This is the root rib of a drone's removable left wing. Datum: the bend of the joiner tube; x forward, y outboard, z up, in mm.

- The wing's root face is at y 4. The chord is 239, from x 89.2, z -5.4 back to x -149.6, z -13.7, and the skins are up to 28 apart inside.
- The 20 mm joiner runs outboard from the datum, 3.8 degrees aft and 1.6 degrees up. A 3 x 28 cross pin passes it 17 from the bend, in the plane of that bend.
- An 8 mm incidence pin, parallel to y, enters 25 deep at x -74.8, z -5.6.
- The centre wing has an opening 15 wide, 11 high and 23 deep at x 28.4, z -3.7. An M4 screw drops through it at y -10, to lock the wing.
- A connector body of 12 x 7 sits at x -47.6, z -3.7.
- Loads: 50 N outward and 3 N m of twist; the joiner takes the bending.
- 100 a year.

Bores at different angles, a tongue and a wing section in one piece would take many set-ups to mill. Sintered PA12 gives them in one go.

The body is a rib 8 mm thick that fills the section and gives both skins a broad glued edge. A collar carries the joiner's bore on to 21 mm from the bend. It is 28 mm wide, so the cross pin is held by 4 mm of nylon on each side of the tube. The pin fixes the joiner's depth and roll while the glue sets.

The incidence pin has a sleeve 26 mm long. At 75 mm from the joiner, 3 N m puts only 40 N on it.

A 14 x 10 mm tongue reaches 22 mm into the centre wing, and the lock screw passes through it. It has 0.5 mm of play all round, so the joiner and pin alone place the wing. Its end is chamfered, and the bores have lead-ins for easy fitting. A window near the nose saves weight.

The model, in CadQuery:

```python
"""Left panel root. Root rib of an outer wing: holds the joiner, the incidence pin and the servo's plug, and its tongue takes the lock screw.

The origin is the aircraft's, with the same axes as the brief; the joiner's bend lies at x 19.6, y 426, z 281.7.
"""

import math
import cadquery as cq

BOND = 0.15  # glue line
FIT, LEAD_IN = 0.3, 0.5  # play and chamfer of a printed bore for a tube
CLEAR = {2: 2.4, 3: 3.4, 4: 4.5, 5: 5.5}  # clearance holes by screw size
DOWEL = 3
DOWEL_PLAY = 0.1
TALL = 800  # a cut that passes through everything
WING_Z, WING_TE = 268, -130  # trailing edge of the centre wing
INCIDENCE, DIHEDRAL, TE_SWEEP = 2, 1.9, 2.7
BREAK_Y = 430
BREAK_LE = 109
OUTER_PLAN = [(BREAK_Y, BREAK_LE), (700, 74), (800, 58), (900, 40), (1000, 16), (1100, -15), (1160, -42), (1200, -70),
              (1222, -95), (1236, -119)]  # y, leading edge
WING_UPPER = [(0, 0), (0.0125, 0.019), (0.05, 0.044), (0.1, 0.063), (0.2, 0.084), (0.33, 0.092), (0.5, 0.084)], 0.68, 0.18
WING_LOWER = [(0, 0), (0.0125, 0.015), (0.05, 0.024), (0.13, 0.028)], 0.25, math.tan(math.radians(INCIDENCE))
SPAR_X = 20
SPAR_Z = 8.5
REAR_SPAR_X = -55
REAR_SPAR_Z = 5.5
PIN_D = 8
PIN_IN = 25
JOINER_D = 20
KINK_Y = 426
JOINER_PIN_AT, JOINER_PIN, JOINER_COLLAR = 17, 28, 21  # from the bend: a cross pin sets the joiner's depth and roll
OUTER_SPAR_TO = 495
OUTER_SPAR_DROP = 1.4
LOCK_X, LOCK_Y, LOCK_Z, TONGUE = 48, 416, 278, (14, 22, 10)  # tongue that locks an outer wing
END_RIB = 8
WING_PLUG_X, WING_PLUG_Z, WING_PLUG = -28, 278, (12, 7, 11)
HINGE_X, HORN_Y, HINGE_SWEEP = -94, 748, 3.7


def tan(degrees):
    return math.tan(math.radians(degrees))


def steps(a, b, count):
    return [a + (b - a) * k / count for k in range(count + 1)]


def table(rows, x):
    """The rows' values at x, on smooth curves that never overshoot them."""
    k = min(max(sum(row[0] <= x for row in rows) - 1, 0), len(rows) - 2)
    step = rows[k + 1][0] - rows[k][0]
    t, values = (x - rows[k][0]) / step, []
    for i in range(1, len(rows[0])):
        before, rate, after = ((rows[j + 1][i] - rows[j][i]) / (rows[j + 1][0] - rows[j][0])
                               for j in (max(k - 1, 0), k, min(k + 1, len(rows) - 2)))
        p, q = (2 * rate * other / (rate + other) if rate * other > 0 else 0 for other in (before, after))
        values.append(rows[k][i] + step * t * (p + t * (3 * rate - 2 * p - q + t * (p + q - 2 * rate))))
    return values


def curve(points):
    return cq.Edge.makeSpline([cq.Vector(*p) for p in points], parameters=list(range(len(points))), scale=False)


def foil_height(section, share):
    """Height of a section over its chord line, both in chords."""
    nose, straight, slope = section
    if share >= straight:
        return slope * (1 - share)
    rows = [*nose, *((s, slope * (1 - s)) for s in (straight, straight + 0.02, 1))]
    return table([(math.sqrt(s), h) for s, h in rows], math.sqrt(max(share, 0)))[0]


def foil_points(section, side, lead, trail, out=0.0, last=1.0):
    """(x, z) from the nose back, so far outside the skin's inner face."""
    chord, points = lead - trail, []
    for root in steps(0, math.sqrt(last), 28):
        rise = (foil_height(section, (root + 1e-4) ** 2) - foil_height(section, root ** 2)) / 1e-4
        nx, nz = rise / math.hypot(rise, 2 * root), 2 * root / math.hypot(rise, 2 * root)
        points.append((lead - chord * root ** 2 + out * nx, side * (chord * foil_height(section, root ** 2) + out * nz)))
    return points


def foil_ring(sections, y, lead, trail, out, last):
    """A whole section at y, cut off square at the share last of its chord."""
    upper, lower = (curve([(x, y, z) for x, z in foil_points(s, side, lead, trail, out, last)]) for s, side in zip(sections, (1, -1)))
    return cq.Wire.assembleEdges([upper, cq.Edge.makeLine(upper.endPoint(), lower.endPoint()), lower])


def wing_edges(y):
    """Leading and trailing edge at y."""
    return table(OUTER_PLAN, y)[0], WING_TE - (y - BREAK_Y) * tan(TE_SWEEP)


def wing_section(side):
    return WING_UPPER if side > 0 else WING_LOWER


def wing_height(x, y, side):
    """z of the upper or lower skin's inner face, in the wing's own frame."""
    lead, trail = wing_edges(y)
    return side * (lead - trail) * foil_height(wing_section(side), (lead - x) / (lead - trail))


def wing_ring(y, last=0.93):
    return foil_ring((WING_UPPER, WING_LOWER), y, *wing_edges(y), -BOND, last)


def spot(place, x, y, z=0.0):
    return cq.Vector(*(place * cq.Location((x, y, z))).toTuple()[0])


def way(place, x, y, z):
    return spot(place, x, y, z) - spot(place, 0, 0, 0)


WING = cq.Location((WING_TE, 0, WING_Z), (0, 1, 0), -INCIDENCE) * cq.Location((-WING_TE, 0, 0))
OUTER = WING * cq.Location((0, BREAK_Y, 0), (1, 0, 0), DIHEDRAL) * cq.Location((0, -BREAK_Y, 0))
SWEPT = cq.Location((HINGE_X, HORN_Y, 0), (0, 0, 1), HINGE_SWEEP)  # in the outer wing: its ribs stand square to this
KINK = spot(WING, SPAR_X, KINK_Y, SPAR_Z)
SPAR_WAY = way(OUTER, -tan(HINGE_SWEEP), 1, -OUTER_SPAR_DROP / OUTER_SPAR_TO).normalized()
JOINER_HOLE = cq.Plane(
    origin=KINK + SPAR_WAY * JOINER_PIN_AT,
    xDir=SPAR_WAY,
    normal=cq.Vector(0, 1, 0).cross(SPAR_WAY).cross(SPAR_WAY),
)  # in the plane of its bend, so that one joiner serves both wings


def mouth(d, point):
    """The lead-in of a printed bore for a tube of this diameter; it opens toward -y at the point."""
    return cq.Workplane(obj=cq.Solid.makeCone((d + FIT) / 2 + LEAD_IN, (d + FIT) / 2 - LEAD_IN, 2 * LEAD_IN, point, cq.Vector(0, 1, 0)))


def rib_window(y, start, end):
    """A slot along the middle of a rib, which lightens it."""
    (top, bottom), (other_top, other_bottom) = ([wing_height(x, y, side) for side in (1, -1)] for x in (start, end))
    middle, other_middle = (top + bottom) / 2, (other_top + other_bottom) / 2
    width = 2 * min((top - bottom) / 2 - 4, (other_top - other_bottom) / 2 - 4)
    run, rise = end - start, other_middle - middle
    return (
        cq.Workplane("XZ", origin=(0, y, 0))
        .center((start + end) / 2, (middle + other_middle) / 2)
        .slot2D(math.hypot(run, rise) + width, width, math.degrees(math.atan2(rise, run)))
        .extrude(40, both=True)
    )


rib = cq.Workplane(obj=cq.Solid.makeLoft([wing_ring(BREAK_Y).moved(WING), wing_ring(BREAK_Y + END_RIB).moved(OUTER)]))

# incidence pin
pin_at = spot(WING, REAR_SPAR_X, BREAK_Y, REAR_SPAR_Z)
pin = cq.Workplane("XZ", origin=pin_at.toTuple())
rib = (
    rib.union(pin.circle(PIN_D / 2 + 1.6).extrude(-(PIN_IN + 1)))
    .cut(pin.circle((PIN_D + FIT) / 2).extrude(2 * PIN_IN, both=True))
    .cut(mouth(PIN_D, pin_at))
)

# tongue and its lock screw
tongue = cq.Workplane("XY", origin=(LOCK_X, BREAK_Y - TONGUE[1], LOCK_Z)).box(
    TONGUE[0], TONGUE[1] + 1, TONGUE[2], centered=(True, False, True)
)
rib = rib.union(tongue).faces("<Y").edges().chamfer(1)
rib = rib.cut(cq.Workplane("XY", origin=(LOCK_X, LOCK_Y, LOCK_Z)).circle(CLEAR[4] / 2).extrude(TALL / 2, both=True))

# joiner's collar, bore and cross pin
collar = cq.Workplane(cq.Plane(origin=KINK + SPAR_WAY * JOINER_COLLAR, xDir=way(OUTER * SWEPT, 1, 0, 0), normal=SPAR_WAY))
rib = (
    rib.union(collar.rect(JOINER_PIN, JOINER_D + 2.4).extrude(-(JOINER_COLLAR - END_RIB)))
    .cut(collar.circle((JOINER_D + FIT) / 2).extrude(40, both=True))
    .cut(cq.Workplane(JOINER_HOLE).circle((DOWEL + DOWEL_PLAY) / 2).extrude(JOINER_PIN, both=True))
    .cut(mouth(JOINER_D, KINK + SPAR_WAY * (BREAK_Y - KINK_Y)))
)

# servo's plug
rib = rib.cut(
    cq.Workplane("XY", origin=(WING_PLUG_X, BREAK_Y, WING_PLUG_Z)).box(WING_PLUG[0] + FIT, 40, WING_PLUG[1] + FIT)
)

rib = rib.cut(cq.Workplane(obj=rib_window(BREAK_Y, 68, 86).val().moved(WING)))

result = rib
```
